Design the block that closes the lower end of a travelling beam and carries the gripper. Datum: the beam's middle at its lower end, x towards the motor, y to the rear.

- Beam, 80 × 90 mm: M8 threads at x = −22 and 18, y = ±20, 20 mm deep; 6 mm pin holes, 8 mm deep, at (−33.5, 39.5) and (33.5, −39.5).
- Two rails, 15 mm wide, centred on x = −20 with their backs at y = ±42, run on 45 mm below the beam. They must not be touched.
- Gripper: M6 screws at x = −9.5 and 35.5, y = ±25; 6 mm dowels at x = −2, y = ±35.
- An 18 mm cable bundle comes down at x = −2. One cable must be able to leave at the front through an M12 × 1.5 gland.
- Two buffers with M6 × 10 studs point up at x = 60, y = ±35. Their blow is about 6 kN.

Payload 10 kg, side force 300 N. Yearly: 300.

I mill the block from 6061-T6 and anodise it. It measures 112 × 90 × 48 mm. The height covers the rails' 45 mm overhang, so they end 3 mm short of the gripper. Shifted 13 mm towards the motor, the block reaches past the beam to hold the buffers.

Grooves clear the rails by 0.5 mm. If the block touched them it could bend them as its screws are tightened. Two pressed pins set its place on the beam instead.

A buffer blow tries to lever the block off the beam. Taken about the beam's far edge, the two nearer M8 screws each carry 600,000 × 58 / 7376 = 4.7 kN, within an M8's preload. Their heads are sunk 9 mm, below the gripper's face.

A 22 mm bore passes the cables. The gland thread enters from the front, 18 mm below the beam, and its tapping hole runs on into that bore. The gripper gets four M6 threads 12 mm deep and two reamed holes.

CAD program (build123d, mm):

```python
"""Tool block. The gripper's face lies on z = 0, the beam's lower end on z = 48; x and y are the brief's."""

from typing import NamedTuple
from build123d import *

PITCH = {3: 0.5, 4: 0.7, 5: 0.8, 6: 1.0, 8: 1.25, 12: 1.5}
CLEAR = {3: 3.4, 4: 4.5, 5: 5.5, 6: 6.6, 8: 9}
SINK = {3: 6, 4: 8, 5: 9.5, 6: 11, 8: 14}
EDGE, REAM_LEAD = 0.5, 0.3  # chamfer on outlines and lead-ins, and on reamed holes
DOWEL_D = 6
DOWEL_IN = 10
CORNER = 5  # chamfer on the corners of plates and end blocks
BEAM_Y = 90
CORE_X = -2
PORT_GRID = 40
BEAM_DOWEL_X, BEAM_DOWEL_Y = 33.5, 39.5  # two solid corners take the dowels of the end blocks
BLOCK_X, BLOCK_MID, BLOCK_H, BLOCK_BORE = 112, 13, 48, 22
CABLE_PORT_Z = 30
TOOL_DOWELS = 70
GLAND_D, GLAND_L = 12, 8  # M12 x 1.5 to EN 60423: beside the rail there is room for a 15 hexagon and its socket
RAIL_FREE = 0.5  # the rails' ends stand this far clear of the blocks
TOOL_GRID, BLOCK_SINK, BUFFER_STUD = (45, 50), 9, 10
BUFFER_X = 60
BUFFER_Y = 35
RAIL_X = -20
RAIL_SEAT = 42
RAIL_W = 15
RAIL_PLAY = 0.1


class Holes(NamedTuple):
    """Like holes in one face. kind: "tap", "ream", or "clear" for a screw of that size, counterbored by sink."""
    kind: str
    size: float
    face: Plane
    points: list
    depth: float
    blind: bool = False
    sink: float = 0
    pilot_to: float = 0
    fine: float = 0

    @property
    def pitch(self):
        return self.fine or PITCH[self.size]

    @property
    def drilled(self):
        """Depth of the pilot under a blind thread or reamed seat."""
        return self.pilot_to or self.depth + (2.5 * self.pitch if self.kind == "tap" else 1)

    @property
    def pilot(self):
        return self.size - (self.pitch if self.kind == "tap" else 0.2)

    def seats(self, place):
        """Where the heads of the screws bear, once the piece stands at place."""
        return [place * self.face.location * Pos(u, v, -self.sink) for u, v in self.points]


def grid(du, dv, u=0, v=0):
    return [(u + i * du / 2, v + j * dv / 2) for i, j in ((-1, -1), (1, -1), (1, 1), (-1, 1))]


def both(*values):
    return sorted(side * v for v in values for side in (-1, 1))


def upper(z):
    return Plane.XY.offset(z)


def lower(z=0):
    """A face that looks down; its v runs along -y."""
    return Plane((0, 0, z), (1, 0, 0), (0, 0, -1))


def drill(patterns):
    """Cuts the patterns into the part that is being built."""
    for h in patterns:
        with Locations(h.face), Locations(*h.points):
            if h.kind == "clear":
                Hole(CLEAR[h.size] / 2, h.depth)
                if h.sink:
                    Hole(SINK[h.size] / 2, h.sink)
            else:
                Hole(h.size / 2, h.depth)
                if h.blind:
                    Hole(h.pilot / 2, h.drilled)
                if h.kind == "ream":
                    Cone(h.size / 2, h.size / 2 + REAM_LEAD, REAM_LEAD, align=(Align.CENTER, Align.CENTER, Align.MAX), mode=Mode.SUBTRACT)


def outline(corners):
    """A sketch through corners (u, v) or (u, v, radius), counter-clockwise."""
    with BuildSketch(mode=Mode.PRIVATE) as shape:
        Polygon(*[c[:2] for c in corners], align=None)
        for c in corners:
            if len(c) > 2:
                fillet(shape.vertices().sort_by_distance((*c[:2], 0))[0], c[2])
    return shape.sketch


def cropped(du, dv, corner, u=0):
    """The corners of a rectangle with chamfered corners."""
    a, b = du / 2, dv / 2
    return [(u + p, q) for p, q in ((corner - a, -b), (a - corner, -b), (a, corner - b), (a, b - corner),
                                    (a - corner, b), (corner - a, b), (-a, b - corner), (-a, corner - b))]


def plate(corners, thickness):
    """A plate on z = 0 with both rims chamfered."""
    with BuildPart(mode=Mode.PRIVATE) as blank:
        extrude(outline(corners), thickness)
        levels = blank.edges().group_by(Axis.Z)
        chamfer(levels[0] + levels[-1], EDGE)
    return blank.part


def rims(part, radius, z):
    return [e for e in part.edges().filter_by(GeomType.CIRCLE) if abs(e.radius - radius) < 1e-3 and abs(e.arc_center.Z - z) < 1e-3]


PORTS = grid(PORT_GRID, PORT_GRID, CORE_X)


def beam_dowels(hand):
    """Where the two dowels stand on a face whose v runs along hand x y."""
    return [(side * BEAM_DOWEL_X, -side * hand * BEAM_DOWEL_Y) for side in (-1, 1)]


def rail_grooves(free, lead=EDGE):
    """The grooves of both rails with their lead-ins, wider and deeper by free."""
    half, depth = (RAIL_W + RAIL_PLAY) / 2 + free, BEAM_Y / 2 - RAIL_SEAT + free
    flank = [(half, -depth), (half, -lead), (half + 2 * lead, lead)]
    with BuildSketch(mode=Mode.PRIVATE) as grooves:
        with Locations((RAIL_X + RAIL_PLAY / 2, BEAM_Y / 2)):
            Polygon(*flank, *[(-u, v) for u, v in reversed(flank)], align=None)
        mirror(about=Plane.XZ)
    return grooves.sketch


BLOCK_OUTLINE = cropped(BLOCK_X, BEAM_Y, CORNER, BLOCK_MID)
BLOCK_SCREWS = Holes("clear", 8, lower(), PORTS, BLOCK_H, sink=BLOCK_SINK)
BUFFER_HOLES = Holes("tap", 6, upper(BLOCK_H), [(BUFFER_X, y) for y in both(BUFFER_Y)], BUFFER_STUD + 2, True)
TOOL_PORT, TOP_PORT = (Holes("tap", GLAND_D, Plane((0, side * BEAM_Y / 2, CABLE_PORT_Z), (1, 0, 0), (0, side, 0)), [(0, 0)], GLAND_L + 4, True,
                             pilot_to=BEAM_Y / 2 - BLOCK_BORE / 4) for side in (-1, 1))  # gland thread, open to the bore
TOOL_PINS, TOP_PINS = (Holes("ream", DOWEL_D - 0.02, upper(BLOCK_H), beam_dowels(hand), DOWEL_IN, True) for hand in (1, -1))
BLOCK_HOLES = [
    BLOCK_SCREWS, BUFFER_HOLES,
    Holes("ream", DOWEL_D, lower(), [(CORE_X, y) for y in both(TOOL_DOWELS / 2)], 8, True),
]
TOOL_BLOCK_HOLES = [*BLOCK_HOLES, TOOL_PORT, TOOL_PINS, Holes("tap", 6, lower(), grid(*TOOL_GRID, BLOCK_MID), 12, True)]
holes = TOOL_BLOCK_HOLES

with BuildPart() as block:
    add(plate(BLOCK_OUTLINE, BLOCK_H))
    extrude(rail_grooves(RAIL_FREE), BLOCK_H, dir=(0, 0, 1), mode=Mode.SUBTRACT)
    with Locations((CORE_X, 0)):
        Hole(BLOCK_BORE / 2, BLOCK_H)
    chamfer(rims(block, BLOCK_BORE / 2, 0) + rims(block, BLOCK_BORE / 2, BLOCK_H), EDGE)
    drill(holes)

result = block.part
```
